- The shell of a free-running idler on a spring-loaded arm, which takes up slack in stretch film.
- Datum: the inner face of the lower arm; the upper arm's lies at 605.5.
- At each end a stub shoulder and a bearing cap's flange take up 4 together, and the idler needs 1.5 of end play.
- Each cap has a flange 25 across and a spigot of 22.55, 10 long, that is pressed in.
- Film 500 to 550 wide runs over it at up to 1.4 m/s, with up to 36 N in each strand. It must not catch at the caps.
- It starts and stops with every corner of the load, so it must be light.
- Indoors. 150 a year.

Light and straight matter most, so this is drawn aluminium tube, 25 × 1.5 mm, sawn and reamed at both ends. The outside matches the caps' flanges, so the film meets no step.

Length follows from the arms: 605.5 − 2 × 4 − 1.5 = 596 mm.

Two strands at 36 N load it with 72 N. Over 600 mm, with I = 7676 mm⁴, it sags 5 × 72 × 600³ / (384 × 69 000 × 7676) = 0.4 mm, which film doesn't notice.

The drawn bore of 22 mm is not accurate enough for a press fit. Each end is therefore reamed to 22.5 mm, which grips the 22.55 mm spigot and leaves 1.25 mm of wall. The reamed part is 12 mm deep, so the 10 mm spigot never reaches its end.

CAD program (CadQuery, mm):

```python
"""Dancer tube. z = 0 is its lower end, 4 above the lower arm's inner face."""

import cadquery as cq

END_FLOAT = 1.5  # the upper bearing of each roller and idler stands so far off its shoulder
TRAY_TOP = 228
TOP_Z = 846
IDLER_D = 25
IDLER_WALL = 1.5
CAP_SEAT = 22.5
CAP_FLANGE = 2
CAP_L = 12
STUB_SHOULDER = 2
ARM_T = 4
BUSH_FLANGE = 1.5
DANCER_FLOAT = 1.5
LOWER_ARM_Z, UPPER_ARM_Z = TRAY_TOP + BUSH_FLANGE, TOP_Z - BUSH_FLANGE - DANCER_FLOAT - ARM_T

idler_length = UPPER_ARM_Z - (LOWER_ARM_Z + ARM_T) - 2 * (STUB_SHOULDER + CAP_FLANGE) - END_FLOAT

result = (
    cq.Workplane("XY")
    .circle(IDLER_D / 2)
    .circle(IDLER_D / 2 - IDLER_WALL)
    .extrude(idler_length)
    .faces(">Z")
    .workplane(origin=(0, 0, idler_length))
    .hole(CAP_SEAT, CAP_L)
    .faces("<Z")
    .workplane(origin=(0, 0, 0))
    .hole(CAP_SEAT, CAP_L)
)
```
